- Stop that keeps a 14 kg battery from sliding out of a robot. One sits on each side of a hand lever and swings away with it.
- Datum: the battery's flat rear face, x = 0, and the lower of two M4 threads in the lever's flank. The threads are at x = 14 mm, 28 mm apart vertically.
- The battery pushes rearward: 12 N from its 5° seat and up to 27 N when the spring-applied brakes stop the empty robot in reverse. That is 20 N a piece, plus half the push of a foam pad squeezed by 1 mm.
- It must touch the rear face squarely when the lever is up.
- 1,000 a year, indoors.

A small load and two screws in one plane call for a flat plate. I cut it by laser from 4 mm S235 and zinc plate it; nothing needs bending.

The front edge meets the battery over about 14 mm of straight height, beside the lower screw. On a 4 mm edge that is some 57 mm², so 20 N presses with only 0.4 MPa, and the foam's push adds little. Higher up, the edge slopes back by 7 mm.

The plate is 23 mm deep and 43 mm high, just enough to surround both screws. Its 4.5 mm holes leave a little play, so the edge can be set against the battery before the screws are tightened. Two screws also stop it from turning under the push. All corners are rounded, because hands pass here at every battery change. The outline has no handed features, so the same plate serves both sides.

The model, in CadQuery:

```python
"""Retaining lever, drawn flat: x runs rearward, y up. The battery's rear face is at x = 295, the lower thread at (309, 160)."""

import cadquery as cq

battery_rear = 295
retainer_t, retainer_holes = 4, [(309, 160), (309, 188)]
clear = {3: 3.4, 4: 4.5, 5: 5.5, 6: 6.6, 8: 9, 10: 11}

lever = (
    cq.Workplane("XY")
    .polyline([(battery_rear, 153), (318, 153), (318, 196), (302, 196), (battery_rear, 171)])
    .close()
    .extrude(retainer_t)
)
lever = lever.edges(cq.selectors.NearestToPointSelector((battery_rear, 171, retainer_t / 2))).fillet(5)
lever = lever.edges("|Z").edges("<Y or >Y").fillet(3)
lever = (
    lever.faces(">Z")
    .workplane(origin=(0, 0, 0))
    .pushPoints(retainer_holes)
    .hole(clear[4])
)

result = lever
```
